Fixed in the slide of a wood moulder, this part rides on a turning steel Tr24x5 screw and carries 975 N up and down by 140 mm. It enters the slide's iron lug from below, into a 36 mm bore in a lug up to 50 mm high, with four M6 threads on a 49 mm circle and a grease feed from the front 20 mm above the lug's underside. At the top of the travel the screw's 32 mm collar must meet it 52 mm above that underside, and at the bottom a 36 mm washer meets it 10 mm below; dust gets in, grease comes once a month, and production takes 1,200 a year.

The nut slides on steel under load with grease only once a month, so it is turned from bronze CuSn12, which runs well against steel.

- **Flange:** 62 mm in diameter and 10 mm thick, it lies under the lug. The slide's weight presses on it, and the four M6 screws keep it from turning.
- **Body:** 35.96 mm in diameter, a close fit in the 36 mm bore, which centres the nut on the screw.
- **Thread:** 45 mm long with tapered mouths, it has about 38 mm of full thread, or 7.6 turns. The pressure is 975 / (π x 21.5 x 2.5 x 7.6) = 0.8 N/mm².
- **Upper end:** the body goes on to an overall length of 62 mm, bored out to 26 mm. It stands above the lug, so the screw's collar stops against bronze before it reaches the iron.
- **Grease:** a 4 mm cross hole, 30 mm from the lower face, meets the slide's feed and leads into the thread.

The part in build123d (millimetres):

```python
"""Lift nut. Origin: on the axis, in the flange's lower face, 10 mm below the lug's underside. z points up, -y to the front."""

import math
from build123d import *

UP = (0, 0, 1)
RIGHT = (1, 0, 0)
BACK = (0, 1, 0)
FRONT = (0, -1, 0)
CUT = Mode.SUBTRACT
CLEARANCE = {4: 4.5, 5: 5.5, 6: 6.6, 8: 9, 10: 11, 12: 13.5}  # ISO 273 holes
DRAFT = 1
GREASE_WAY = 4
NUT_NIPPLE_Z = 20
SCREW_LEAD = 5
THREAD_ROOT = 1.8
THREAD_FLANK = 15
NUT_CORE = 19
NUT_MAJOR = 24.5
NUT_D, NUT_FLANGE, NUT_FLANGE_T, NUT_L, NUT_THREAD_L, NUT_RELIEF, NUT_CIRCLE = 36, 62, 10, 62, 45, 26, 49


def polar(r, angle, centre=(0, 0)):
    return (centre[0] + r * math.cos(math.radians(angle)), centre[1] + r * math.sin(math.radians(angle)))


def circle_of(d, centre=(0, 0)):
    """Four screw places on a circle."""
    return [polar(d / 2, 45 + 90 * k, centre) for k in range(4)]


def facing(place, way):
    """The plane through a place that looks one way. Looking FRONT its axes are x and z; looking RIGHT, y and z."""
    return Plane(origin=place, x_dir=BACK if way[0] else RIGHT, z_dir=way)


def sketch(plane, outline):
    """A face through corners (u, v), or (u, v, radius)."""
    with BuildSketch(plane) as face:
        Polygon(*[p[:2] for p in outline], align=None)
        for u, v, r in (p for p in outline if len(p) == 3 and p[2]):
            fillet(face.vertices().sort_by_distance((u, v, 0))[0], r)
    return face.sketch


def lean(depth, draft=DRAFT):
    return depth * math.tan(math.radians(draft))


def rods(d, places, way, length, mode=Mode.ADD):
    with Locations(*[Plane(origin=p, z_dir=way) for p in places]):
        Cylinder(d / 2, length, align=(Align.CENTER, Align.CENTER, Align.MIN), mode=mode)


def drill(d, places, way, depth):
    rods(d, places, way, depth, CUT)


def lathe(profile, mode=Mode.ADD, centre=(0, 0)):
    """A half section (r, z) turned about z."""
    revolve(sketch(facing((*centre, 0), FRONT), profile), Axis((*centre, 0), UP), mode=mode)


def groove(r0, w0, r1, w1, lead, z, turns, angle=0):
    """A right-hand helical groove, w0 wide at radius r0 and w1 at r1, that begins at height z."""
    with BuildPart() as turn:
        sweep(sketch(Plane.XZ, [(r0, -w0 / 2), (r1, -w1 / 2), (r1, w1 / 2), (r0, w0 / 2)]), Edge.make_helix(lead, lead, r0), is_frenet=True)
    add([turn.part.moved(Location((0, 0, z + k * lead), (0, 0, angle))) for k in range(turns)], mode=CUT, clean=False)


def lift_nut_blank():
    r, flange, core, relief = NUT_D / 2 - 0.02, NUT_FLANGE / 2, NUT_CORE / 2, NUT_RELIEF / 2
    with BuildPart() as blank:
        lathe([(core, relief - core), (relief, 0), (flange - 0.5, 0), (flange, 0.5), (flange, NUT_FLANGE_T), (r, NUT_FLANGE_T),
               (r, NUT_L - 1), (r - 1, NUT_L), (relief, NUT_L), (relief, NUT_THREAD_L), (core, NUT_THREAD_L - relief + core)])
        drill(CLEARANCE[6], circle_of(NUT_CIRCLE), UP, NUT_FLANGE_T)
        drill(GREASE_WAY, [(0, 0, NUT_FLANGE_T + NUT_NIPPLE_Z)], FRONT, NUT_D / 2)
    return blank.part


root, crest = NUT_MAJOR / 2, NUT_CORE / 2 - 0.5
with BuildPart() as nut:
    add(lift_nut_blank())
    groove(crest, THREAD_ROOT + 2 * lean(root - crest, THREAD_FLANK), root, THREAD_ROOT, SCREW_LEAD, -SCREW_LEAD / 2, 10)

result = nut.part
```
